We need a seal for the underside of a handbrake lever, where a moving rod leaves through the car's floor. x is forward from the lever's pivot; depths are from the underside of a 2 mm steel plate that lies on the floor.

The seal fastens into that plate's window: x = -65.6 to 45.6, 24.2 mm wide, 5.6 mm corners. Above the plate there is 3 mm of room. Inside, moving parts up to 18 mm wide reach back to x = -63 and 28 mm deep. An 8 mm rod leaves forward, passing x = 46 at a depth of 21 mm and sloping down 2.7 degrees. It strokes 24 mm and dips 1.5 mm.

The floor's own opening, 118 × 32 mm, must be shielded from spray, yet the seal has to pass down through it when the lever is fitted. There is 80 mm of depth. Water, grit and salt; no pressure. 30,000 a year.

The seal must fold to pass the floor, so it is one moulding in EPDM, which stands up to weather and salt.

The neck is 112 × 25 mm outside, 0.4 mm larger than the window on each side, with walls of 2.5 mm. That leaves 20 mm inside, and 19.2 mm where the window presses the walls in, for parts of 18. A tapered lip 2.8 mm high snaps through the window and holds the plate in a 1.6 mm groove.

A wiper fixed straight to the wall would be dragged sideways as the rod dips. Here its sleeve hangs on a rolling fold 1 mm thick, which follows the 1.5 mm. The sleeve's mouth is 7.2 mm on the 8 mm rod. An open nose, 23 mm across, runs on to x = 78 and shelters it.

The skirt is a shallow trough of 155 × 69 mm. With the floor opening centred on the neck, it reaches 18.5 mm past it on the left and right and 32 mm in front, but only 5 mm behind, where it shields least. Its rim hangs 12.5 mm under the plate there, so spray from behind still reaches the opening. As drawn, the skirt misses this need: it must run back to x = -87, 18 mm past the opening. The neck is thin enough to flex inward, so its lip can be stripped from the mould.

CAD program (CadQuery, mm):

```python
"""Boot. The origin is on the lever's pivot: x forward, y up, z across. The plate's underside is at y = -22."""

from math import cos, radians, sin, tan
import cadquery as cq

SHEET = 2
FLOOR_Y = -14
BASE_T = 3
FLOOR_SPACER_H = 3
BACKING_Y = FLOOR_Y - BASE_T - FLOOR_SPACER_H
PIN_AT = (-29, -39.5)
BOOT_FROM, BOOT_TO, BOOT_W, BOOT_R, BOOT_WALL, BOOT_BOTTOM = -66, 46, 25, 6, 2.5, -57
LIP, LIP_H, LIP_TAPER, SQUEEZE = 1.2, 2.8, 36, 0.4  # the lip and its lead-in, and the squeeze on the backing plate and the rod
FOLD_R, FOLD_HALF, FOLD_BACK, FOLD_WALL, WIPER_L = 6.7, 1.8, 3.7, 1, 6  # a rolling fold, on which the rod's wiper follows its dip of 1.5
HOOD_L = WIPER_L + 2  # the room round the wiper, under a hood on the skirt
SKIRT_FROM, SKIRT_TO, SKIRT_W, SKIRT_R, SKIRT_Y, SKIRT_CROWN = -74, 81, 69, 21, -36.5, 150  # the skirt is a shallow, even trough
NOSE_D, NOSE_TO, NOSE_ROOT_D, NOSE_ROOT_TO, PAD_X = 23, 78, 28, 66, 62
ROD_SLOPE = -2.7
ROD_D = 8


def polar(radius, angle):
    return radius * cos(radians(angle)), radius * sin(radians(angle))


def window(start, end, width, radius):
    return (
        cq.Sketch()
        .push([((start + end) / 2, 0)])
        .rect(end - start, width)
        .reset()
        .vertices()
        .fillet(radius)
    )


def neck(grown):
    return window(BOOT_FROM - grown, BOOT_TO + grown, BOOT_W + 2 * grown, BOOT_R + grown)


def level(y):
    """A workplane parallel to the floor, its z upward."""
    return cq.Workplane(cq.Plane(origin=(0, y, 0), xDir=(1, 0, 0), normal=(0, 1, 0)))


def rod_at(x):
    return x, PIN_AT[1] + (x - PIN_AT[0]) * tan(radians(ROD_SLOPE)), 0


def nose_plane(x):
    return cq.Workplane(cq.Plane(origin=rod_at(x), xDir=(0, 0, 1), normal=(*polar(1, ROD_SLOPE), 0)))


def dished(under):
    """All above the skirt's hollow top, lowered by so much."""
    return (
        cq.Workplane("YZ", origin=(-150, SKIRT_Y + SKIRT_CROWN, 0))
        .circle(SKIRT_CROWN + under)
        .extrude(300)
    )


def skirt_plan(inset):
    return (
        cq.Workplane("XY")
        .box(SKIRT_TO - SKIRT_FROM - 2 * inset, 20, SKIRT_W - 2 * inset)
        .edges("|Y")
        .fillet(SKIRT_R - inset)
        .translate(((SKIRT_FROM + SKIRT_TO) / 2, SKIRT_Y, 0))
    )


def boot_room():
    return (
        level(BOOT_BOTTOM + BOOT_WALL)
        .placeSketch(neck(-BOOT_WALL))
        .extrude(BACKING_Y + LIP_H - BOOT_BOTTOM - BOOT_WALL)
        .faces("<Y")
        .edges()
        .fillet(BOOT_R - BOOT_WALL - 1)
    )


def nose_room():
    bore = nose_plane(BOOT_TO).circle(NOSE_D / 2 - BOOT_WALL).extrude(SKIRT_TO - BOOT_TO + 5)
    hood = nose_plane(BOOT_TO).circle(NOSE_D / 2 - BOOT_WALL).extrude(HOOD_L)
    # through the front wall
    front = nose_plane(BOOT_TO).circle(FOLD_R + FOLD_HALF - FOLD_WALL / 2).extrude(-FOLD_BACK)
    return bore.cut(dished(BOOT_WALL)).union(hood).union(front)


def wiper():
    """The fold and the sleeve that wipes the rod, along z from the boot's front wall."""
    outer, inner, lip = FOLD_R + FOLD_HALF, FOLD_R - FOLD_HALF, ROD_D / 2 - SQUEEZE + FOLD_WALL / 2
    half = FOLD_WALL / 2
    return (
        cq.Workplane("XZ")
        .moveTo(outer + half, -1)
        .lineTo(outer + half, -FOLD_BACK)
        .threePointArc((FOLD_R, -FOLD_BACK - FOLD_HALF - half), (inner - half, -FOLD_BACK))
        .lineTo(lip - half, WIPER_L)
        .lineTo(lip + half, WIPER_L)
        .lineTo(inner + half, -FOLD_BACK)
        .threePointArc((FOLD_R, -FOLD_BACK - FOLD_HALF + half), (outer - half, -FOLD_BACK))
        .lineTo(outer - half, -1)
        .close()
        .revolve(360, (0, 0, 0), (0, 1, 0))
    )


boot = skirt_plan(0).intersect(dished(BOOT_WALL))
for d, to in ((NOSE_D, NOSE_TO), (NOSE_ROOT_D, NOSE_ROOT_TO)):
    boot = boot.union(nose_plane(BOOT_TO - 1).circle(d / 2).extrude(to - BOOT_TO + 1))
boot = boot.cut(dished(-2)).cut(dished(0).intersect(skirt_plan(3)))  # leaves a rim
boot = boot.union(nose_plane(BOOT_TO - 1).circle(NOSE_D / 2 - 0.5).extrude(HOOD_L + BOOT_WALL))

body = (
    level(BOOT_BOTTOM)
    .placeSketch(neck(0))
    .extrude(BACKING_Y - BOOT_BOTTOM)
    .faces("<Y")
    .edges()
    .fillet(BOOT_R - 1)
)
# the lip that snaps over the backing plate
lip = level(BACKING_Y).placeSketch(neck(LIP)).extrude(LIP_H, taper=LIP_TAPER)
ledge = level(BACKING_Y - SHEET + SQUEEZE).placeSketch(neck(LIP)).extrude(-BOOT_WALL)
# round pad on the skirt
pad = (
    level(SKIRT_Y + 2.5)
    .center(PAD_X, 0)
    .circle(5)
    .extrude(-3)
    .faces(">Y")
    .workplane()
    .hole(4, 2)
)
boot = boot.union(body).union(lip).union(ledge).union(pad)

boot = boot.cut(boot_room()).cut(nose_room())
boot = boot.union(cq.Workplane(obj=wiper().val().moved(nose_plane(BOOT_TO).plane.location)))

result = boot
```
